Drive tyre for a 14 kg robot that works on lawns with up to 10 kg on top. Datum: wheel axis, z = 0 at the middle of the tread, outward positive.
- Outside diameter 180 mm, which sets speed and ground clearance.
- The plastic rim has a drafted barrel from z = −21, where its diameter is 160 mm, to z = 20.5, where it is 161 mm. There it steps down to a 154 mm face ring that ends at z = 24.25.
- The body wall is at z = −42.
- Load 118 N, with up to 5 N m of torque and 71 N sideways.
- Must grip wet grass without tearing turf, and run quietly on paths.
- The same tyre should serve left and right wheels.
- 0 to 40 °C, sun, mud.
- 600 a year, two per robot.

Grip on wet grass calls for soft lugs, and the load is too small to need air. The tyre is a solid band of natural rubber, 48 mm wide and 5.7 mm thick under the tread.

Two rows of 20 lugs stand 4.5 mm high, tapering to 7.3 mm at the tip so that they leave the mould and shed mud. The rows are staggered by half a pitch and overlap by 3 mm in the middle, so a lug lands every 14 mm of travel and the wheel runs more quietly on paths. The lugs are straight, so the tyre grips alike in both directions and fits either side.

The bore is 159.6 mm, stretched 0.9% at the barrel's 161 mm outer end and 0.2% at its 160 mm inner end, then bonded. At 5 N m the bond carries only 62 N round the barrel. A lip on the outer side turns in over the rim's step and stops the tyre in place. The mould parts in the middle of the tread.

CAD program (build123d, mm):

```python
"""Tyre. Stretched over the rim's barrel up to its lip, and bonded."""

import math
from build123d import *

TYRE_R = 90
RIM_R = 77
BARREL_R, BARREL_Z = 80.5, (-21, 20.5)
TYRE_W, TREAD_R, LUGS, LUG_W, LUG_OVERLAP = 48, 85.5, 20, (9.5, 7), 1.5
TYRE_STRETCH = 0.7


def outline(points):
    """A face through corners (x, y), or (x, y, radius) where they are rounded."""
    spots, ends, edges = [Vector(*p[:2]) for p in points], [], []
    for k, (point, spot) in enumerate(zip(points, spots)):
        if len(point) == 2:
            ends.append((spot, spot))
            continue
        back, on = (spots[k - 1] - spot).normalized(), (spots[(k + 1) % len(spots)] - spot).normalized()
        half = math.acos(back.dot(on)) / 2
        start, end = spot + back * (point[2] / math.tan(half)), spot + on * (point[2] / math.tan(half))
        edges.append(Edge.make_three_point_arc(start, spot + (back + on).normalized() * (point[2] / math.sin(half) - point[2]), end))
        ends.append((start, end))
    edges += [Edge.make_line(a[1], b[0]) for a, b in zip(ends, ends[1:] + ends[:1]) if (a[1] - b[0]).length > 1e-6]
    return Face(Wire(edges))


def tyre_tread():
    """The tyre's outside: two staggered rows of lugs on a round-shouldered band."""
    half, (root, tip) = TYRE_W / 2, LUG_W
    with BuildPart() as lug:
        with BuildSketch(Plane.XY.offset(-LUG_OVERLAP)):
            Polygon((TREAD_R - 2, -root / 2 - 0.5), (TYRE_R + 0.5, -tip / 2), (TYRE_R + 0.5, tip / 2), (TREAD_R - 2, root / 2 + 0.5), align=None)
        extrude(amount=half + LUG_OVERLAP)
        with BuildSketch(Plane.XZ):
            add(outline([(0, -half), (TYRE_R, -half), (TYRE_R, half - 3.5), (TREAD_R + 1.5, half - 0.5), (0, half - 0.5)]))
        revolve(axis=Axis.Z, mode=Mode.INTERSECT)
    with BuildPart() as tread:
        Cylinder(TREAD_R, TYRE_W)
        fillet(tread.edges().filter_by(GeomType.CIRCLE), 1.5)
        with PolarLocations(0, LUGS):
            add(lug.part)
        with PolarLocations(0, LUGS, 180 / LUGS):
            add(lug.part, rotation=(180, 0, 0))
    return tread.part


(back, step), seat = BARREL_Z, BARREL_R - TYRE_STRETCH
with BuildPart() as tyre:
    add(tyre_tread())
    with BuildSketch(Plane.XZ):
        add(outline([(0, -TYRE_W / 2), (seat + 1, -TYRE_W / 2), (seat, back), (seat, step), (RIM_R, step), (RIM_R, TYRE_W / 2), (0, TYRE_W / 2)]))
    revolve(axis=Axis.Z, mode=Mode.SUBTRACT)

result = tyre.part
```
